The trailing support wheel of a toy robot swivels in a fork under a plastic block. This pin joins fork and block for good.

Heights are from the block's underside, on the upright swivel axis.
- Block: bore 3.2 mm from 0 to +13, then a recess 5.2 across up to +15, where a housing covers it.
- Fork: its top is at −0.05. It has a blind hole 2.94 across and 6.55 deep.
- The fork turns freely with the pin and must not drop out when the robot is lifted. A little up-and-down play is wanted.
- The robot's weight, 0.8 N at a wheel 8 mm behind the axis, rests on the fork and tilts it.
- Side load: 0.8 N at the floor, 22.5 mm below the block.
- 15,000 a year; dry rooms.

Side load and offset weight together bend the pin by 0.8 × (22.5 + 8) = 24 N mm at the fork. On 3 mm that is 24 × 32 / (π × 27) = 9 MPa, so plain low-carbon steel is ample, and the bore sets the diameter.

A head and a straight shank are what cold heading makes from wire in one blow, with no chips. The head is 4.6 across and 0.8 high. It overlaps the 3.2 bore by 0.7 all round and stays 0.8 under the housing.

Length settles the play. The bore takes 13, the gap 0.05 and the hole 6.55; I add 0.4 and get 20 mm under the head. The pin is pressed until it stops on the floor of the fork's hole, so the play needs no gauge. A knurl where it sits in the fork keeps it from working loose, and the tip is chamfered to start it straight.

CAD program (CadQuery, mm):

```python
"""Pivot pin."""

import cadquery as cq

LEAD_IN = 0.3
PIVOT_D = 3
PIVOT_L = 20
PIVOT_HEAD = (4.6, 0.8)


def make_pivot_pin():
    """Knurled where it sits in the fork, on whose floor it stops; the knurl is not drawn.

    Drawn upside down: z = 0 is the underside of the head, 13.4 above the block's underside, and Z points down to the tip.
    """
    profile = headed_profile(PIVOT_D, PIVOT_L, PIVOT_HEAD)
    return cq.Workplane("XZ").polyline(profile).close().revolve(360, (0, 0), (0, 1))


def headed_profile(d, length, head):
    """A cold-headed shaft: the head lies under z = 0."""
    r, rim, high = d / 2, head[0] / 2, head[1]
    return [(0, -high), (rim - 0.2, -high), (rim, 0.2 - high), (rim, 0), (r, 0), (r, length - 0.4), (r - LEAD_IN, length), (0, length)]


result = make_pivot_pin()
```
